Close the outer end of a joint drive, 95 mm across, and carry its cable socket. Datum is the seat on the drive's end face, on the axis.

A spigot 78.9 mm across stands 3 mm above the seat, and an O-ring, 79 × 1.5 mm, has to seal round it. M3 × 30 screws come in from outside, four on an 88 mm circle, and need 19.5 mm under their heads to reach the right depth. Inside is a circuit board 76 mm across, whose top is 6.6 mm above the seat; leads and plugs need 10 mm more.

The socket points sideways, midway between two screws and 11 mm above the seat. It has an M12 × 1.5 thread 8 mm long and a 15 mm flange. The plug gets knocked and pulled. The board is serviced by lifting this part off. Clean indoor air, 80 a year.

Eight millimetres of thread for the socket sets the wall: with 95 mm outside, the bore is 79 mm. That slides over the spigot and clears the board, and the same wall has room for the four 3.4 mm screw holes.

The socket's flange sits on a spot face 16 mm across and 0.6 mm deep. On the bare round side it would touch only above and below the thread, with its left and right edges 0.6 mm off, and knocks on the plug could rock it. The spot face leaves 7.4 mm of wall for the thread, so the socket's end stands 0.6 mm into the bore, still 0.9 mm clear of the board.

Inside, the cap is 17.5 mm deep, which leaves 10.9 mm over the board. The end is 2 mm thick next to the wall and 2.5 mm in the middle, where a low disc stands 0.5 mm proud.

The O-ring needs no groove of its own. A 2.1 mm chamfer at the bore's mouth squeezes it against spigot and seat, and the screw holes lie outside it, so they can't leak inward.

The shape is round except for its holes and the spot face, so it is turned from 6061 in two chuckings, then drilled and spot-faced in a jig. A moulded cap would need a tool and a metal insert for the socket. The aluminium is left bare.

CAD program (OpenSCAD, mm):

```openscad
// Drive cap. Z runs outward along the drive's axis; the seat, the brief's datum, is at z = 113.5, not at 0.

$fn = 96;
eps = 0.01;

DRIVE_R = 47.5;
DRIVE_L = 133;
CAP_PCD = 88;
CAP_Z = 113.5;
CAP_FLOOR = 131;
CAP_BORE = 79;
CAP_WALL = DRIVE_R - CAP_BORE / 2;
SOCKET_Z = 124.5;
SPOT_FACE_D = 16;  // a flat for the socket's 15 flange on the round side
SPOT_FACE_DEPTH = 0.6;
DRIVE_CAP_PROFILE = [
    [41.6, CAP_Z],
    [DRIVE_R, CAP_Z],
    [DRIVE_R, DRIVE_L - 0.6],
    [46.9, DRIVE_L],
    [35, DRIVE_L],
    [34.5, DRIVE_L + 0.5],
    [0, DRIVE_L + 0.5],
    [0, CAP_FLOOR],
    [CAP_BORE / 2, CAP_FLOOR],
    [CAP_BORE / 2, CAP_Z + 2.1]
];

module bolt_circle(d, count, z, first = 0) {
    for (k = [0 : count - 1])
        rotate([0, 0, first + 360 * k / count])
            translate([d / 2, 0, z])
                children();
}

module drive_cap_holes() {
    bolt_circle(CAP_PCD, 4, CAP_Z, 45)
        translate([0, 0, -eps])
            cylinder(d = 3.4, h = DRIVE_L - CAP_Z + 2 * eps);

    // The socket's hole is cut from 1 outside the wall, so that the spot face clears the round side
    translate([0, DRIVE_R + 1, SOCKET_Z])
        rotate([90, 0, 0]) {
            cylinder(d = 12, h = CAP_WALL + 1.6);
            cylinder(d = SPOT_FACE_D, h = SPOT_FACE_DEPTH + 1);
        }
}

difference() {
    rotate_extrude($fn = 360)
        polygon(DRIVE_CAP_PROFILE);
    drive_cap_holes();
}
```
